- Takes the torque of a worm reducer out to a track sprocket.
- Distances run outward from the inner face of the reducer's hollow hub.
- Reducer hub: 0 to 112, bore 25, with an 8 mm keyway.
- Sealed 6205 bearing (25 × 52 × 15): 179.5 to 194.5, in a fixed housing with a 46 mm bore inboard of it.
- Sprocket hub: 194.5 to 237.5, bore 25, with an 8 mm keyway. The sprocket's middle plane is at 219.5.
- An end washer with an M10 bolt clamps the stack from each end.
- Torque: 92 N m continuous, 184 at peak, in both directions. The track's two runs together pull on the sprocket with up to 3.1 kN.
- Splashed with mud at the outer end. 400 a year.

Both hubs have a 25 mm bore, which sets the two journals. Between reducer and bearing I leave a 32 mm collar, 67.5 mm long. It spaces them without a loose sleeve, and both end bolts pull against it.

The shaft is turned from C45. With the keyway's 4 mm taken off the diameter, 184 N m gives 101 MPa of shear, about half of what normalised C45 bears. The sprocket overhangs the bearing's middle by 32.5 mm, so 3.1 kN bends the shaft there with 101 N m, or 66 MPa.

The keyways are 63 mm long in the reducer and 36 mm in the sprocket. The shorter key is the harder pressed: 14.7 kN on 28 × 3 mm of flank is 175 MPa at peak. Round-ended slots hold the keys endwise.

The shaft is 233.5 mm long and ends 2 mm inside each hub, so the washers clamp the hubs and not the shaft. Both ends are tapped M10, 24 mm deep. Zinc protects it.

The model, in CadQuery:

```python
"""Drive shaft. Drawn from its inner end"""

from math import radians, tan
import cadquery as cq

LEAD = 0.5
PLATE_Y = 458
REDUCER_W = 103
REDUCER_HUB = 112
HOUSING_FLANGE_T = 10
HOUSING_L = 88
HOUSING_Y = PLATE_Y - HOUSING_FLANGE_T
REDUCER_Y = HOUSING_Y - REDUCER_W / 2
SHAFT_D = 25
SHAFT_TAP = 24
COLLAR_D = 32
KEY_W = 8
KEY_H = 7
KEY_SEAT = 4
KEY_LS = (63, 36)
SHAFT_Y, COLLAR_Y, SEAT_Y, SHAFT_END = REDUCER_Y - REDUCER_HUB / 2 + 2, REDUCER_Y + REDUCER_HUB / 2, HOUSING_Y + HOUSING_L - 16, 576
KEY_YS = (REDUCER_Y, 555)
PITCH = {3: 0.5, 5: 0.8, 6: 1, 8: 1.25, 10: 1.5, 12: 1.75, 16: 2}


def tapped(d, z, way, depth):
    """Corners of a blind tapped hole that enters at z and runs that way, from its mouth to the drill's point."""
    core, drilled = (d - PITCH[d]) / 2, depth + 4 * PITCH[d]
    return [(d / 2, z), (d / 2, z + way * depth), (core, z + way * depth), (core, z + way * drilled), (0, z + way * (drilled + core * tan(radians(20))))]


collar, seat, end, r = COLLAR_Y - SHAFT_Y, SEAT_Y - SHAFT_Y, SHAFT_END - SHAFT_Y, SHAFT_D / 2
outside = [
    (r - 1, 0),
    (r, 1),
    (r, collar),
    (COLLAR_D / 2 - LEAD, collar),
    (COLLAR_D / 2, collar + LEAD),
    (COLLAR_D / 2, seat - LEAD),
    (COLLAR_D / 2 - LEAD, seat),
    (r, seat),
    (r, end - 1),
    (r - 1, end),
]
shaft = (
    cq.Workplane("XZ")
    .polyline([*tapped(10, 0, 1, SHAFT_TAP)[::-1], *outside, *tapped(10, end, -1, SHAFT_TAP)])
    .close()
    .revolve(360, (0, 0), (0, 1))
)
for y, length in zip(KEY_YS, KEY_LS):
    keyway = (
        cq.Workplane("YZ")
        .workplane(offset=r - KEY_SEAT)
        .center(0, y - SHAFT_Y)
        .slot2D(length, KEY_W, 90)
        .extrude(KEY_H)
    )
    shaft = shaft.cut(keyway)

result = shaft
```
